The fixed end of a small cable chain has to be held beside a moving ram. Distances are from the ram's axis, to the right and to the rear.

The support is a column with a flat side 75 to the right, running from 70 to 135 to the rear; it can take threads there. The chain's end has two M4 holes, 37 and 71 to the right at one level, on an upright face 18 to the rear.

Between them a slider passes up and down through 464 of travel. The ram's side is 30 to the right. The slider's front face is 30 to the rear and its edge 73 to the right. A read head's bracket beside it reaches 77.5 to the right and forward to 29; its lead reaches 77.8. Nothing moving may touch. The hood's side is 105 out.

The chain weighs little: count on 10 N. Yearly need: 60.

The part must go round the slider, so it is a flat hook. One leg lies along the column's side, a narrow neck passes outside the slider, and an arm turns in toward the ram.

The moving parts set the inner outline. The neck's inner face is 78.5 mm out, 0.7 mm clear of the read head's lead, so that lead must be tied close. The arm's back is 28 mm to the rear, 1 mm ahead of the read head's bracket, and its tip ends 2 mm from the ram.

The neck is left 6.5 mm wide. With 10 N acting about 66 mm from the first screw, the moment is 0.66 N m, and a 6.5 × 12 mm section carries it at about 8 MPa even when the pull is sideways.

It is milled from 6061 plate, 12 mm thick, so that counterbores for two M5 screws fit in its edge. The chain's M4 threads go through the 10 mm arm.

CAD program (FreeCAD, mm):

```python
"""Chain stay."""

import FreeCAD as App
import Part
from FreeCAD import Vector

LEFT = Vector(-1, 0, 0)
REAR = Vector(0, 1, 0)

CLEAR = {3: 3.4, 4: 4.5, 5: 5.5, 6: 6.6, 8: 9, 10: 11, 16: 18}
COUNTERBORE = {4: 8, 5: 10, 6: 11, 8: 15, 16: 42}
COLUMN_HALF = 75
COLUMN_Y = (70, 135)
RAM_HALF = 30
STAY_Z = (401, 413)
STAY_CLEAR = 78.5
STAY_OUT = 85
STAY_SCREWS = (84, 120)
Z_CHAIN_ANCHOR = 6
Z_CHAIN_EARS = 17
Z_CHAIN_AT = Vector(54, 18, STAY_Z[1])


def pm(half, middle=0):
    """The two values that lie half to each side of the middle."""
    return (middle - half, middle + half)


def holes(shape, d, points, way, depth):
    return shape.cut([Part.makeCylinder(d / 2, depth, p, way) for p in points])


def counterbored(shape, m, points, way, depth, sink):
    shape = holes(shape, CLEAR[m], points, way, depth)
    return holes(shape, COUNTERBORE[m], points, way, sink)


def prism(corners, height):
    """An outline through corners (x, y) or (x, y, radius), extruded upwards."""
    points = [Vector(c[0], c[1], 0) for c in corners]
    shape = Part.Face(Part.makePolygon(points + points[:1])).extrude(Vector(0, 0, height))
    for corner in corners:
        if len(corner) > 2:
            middle = Vector(corner[0], corner[1], height / 2)
            edges = [e for e in shape.Edges if e.CenterOfMass.distanceToPoint(middle) < 0.001]
            shape = shape.makeFillet(corner[2], edges)
    return shape


def stay(front, inner):
    """A flat arm on the column's side that reaches round the slider."""
    near, far, back, t = COLUMN_HALF, STAY_OUT, RAM_HALF - 2, STAY_Z[1] - STAY_Z[0]
    clear, edge = STAY_CLEAR, COLUMN_Y[0] + 2
    shape = prism([(inner, front), (far, front, 5), (far, COLUMN_Y[1] - 5), (near, COLUMN_Y[1] - 5),
                   (near, edge + 4), (clear, edge, 3.5), (clear, back, 3.5), (inner, back)], t)
    screws = [Vector(far, y, t / 2) for y in STAY_SCREWS]
    return counterbored(shape, 5, screws, LEFT, STAY_OUT - COLUMN_HALF, 4.5)


arm = stay(Z_CHAIN_AT.y, RAM_HALF + 2)
anchor_z = Z_CHAIN_AT.z - Z_CHAIN_ANCHOR - STAY_Z[0]
chain_anchor_holes = [Vector(x, Z_CHAIN_AT.y, anchor_z) for x in pm(Z_CHAIN_EARS, Z_CHAIN_AT.x)]
arm = holes(arm, 4, chain_anchor_holes, REAR, 10)

result = arm
Part.show(result)
```
